Eight of these displace the air in a pipette, so 40,000 are needed a year. Each hangs in a 2.9 mm hole in the floor of a moving bar, and depths count down from the floor's upper face. A greased rubber lip, 2.3 mm wide when free and made for a 2.5 mm shaft, seals 24.1 mm down at the usual top position and 26.1 mm down at the highest. The bar descends up to 13.7 mm from the usual top position, and the cylinder is closed 40.8 mm below that same position. From above, a flat spring whose free height is 1.7 mm over the floor must hold the part without end play. Seal drag is below 0.5 N. The diameter must be the same over the whole stroke, as it sets the volume. Sample vapour and steam at 121 °C reach the part.

The diameter is settled by the seal at 2.5 mm; what matters is that it stays constant. An error of 0.005 mm already changes the volume by 0.4%. A moulded piston would need draft, so I head the part from 316 stainless wire and grind the sealing length. That leaves no taper and no parting line, and 316 stands vapour and steam.

The shank is 26.8 mm long. At the highest position its full diameter still reaches 0.1 mm past the lip, and at the lowest it stays 0.3 mm clear of the cylinder's end. The last 0.6 mm narrows to 2 mm, so the piston enters the lip without cutting it.

The head is 4 mm wide and cannot pass the 2.9 mm hole. The hole's play lets each piston find its own cylinder. The head rises to a small crown 2 mm above the floor, which lifts the flat spring by 0.3 mm. The spring therefore always presses, and the piston follows the bar both ways.

CAD program (FreeCAD, mm):

```python
"""Piston. Z runs up from its lower end, and the upper face of the bar's floor is at PISTON_L.

PISTON_Z and PUSHBAR_Z are heights in the whole pipette, of the piston's lower end and of the floor's underside.
"""

import FreeCAD as App
import Part
from FreeCAD import Vector

PISTON_D = 2.5  # ground stainless steel
PISTON_Z, PISTON_HEAD = 36.6, 2
PUSHBAR_Z = 61.8
PUSHBAR_FLOOR = 1.6


def revolved(*outline):
    """A body of revolution about Z from (radius, z) corners."""
    points = [Vector(r, 0, z) for r, z in outline]
    profile = Part.Face(Part.makePolygon(points + points[:1]))
    return profile.revolve(Vector(0, 0, 0), Vector(0, 0, 1), 360)


PISTON_L = PUSHBAR_Z + PUSHBAR_FLOOR - PISTON_Z
PISTON_OUTLINE = [
    (0, 0),
    (1, 0),
    (PISTON_D / 2, 0.6),
    (PISTON_D / 2, PISTON_L),
    (2, PISTON_L),
    (2, PISTON_L + 1.3),
    (1, PISTON_L + 1.4),
    (0.5, PISTON_L + PISTON_HEAD),
    (0, PISTON_L + PISTON_HEAD),
]

result = revolved(*PISTON_OUTLINE)
Part.show(result)
```
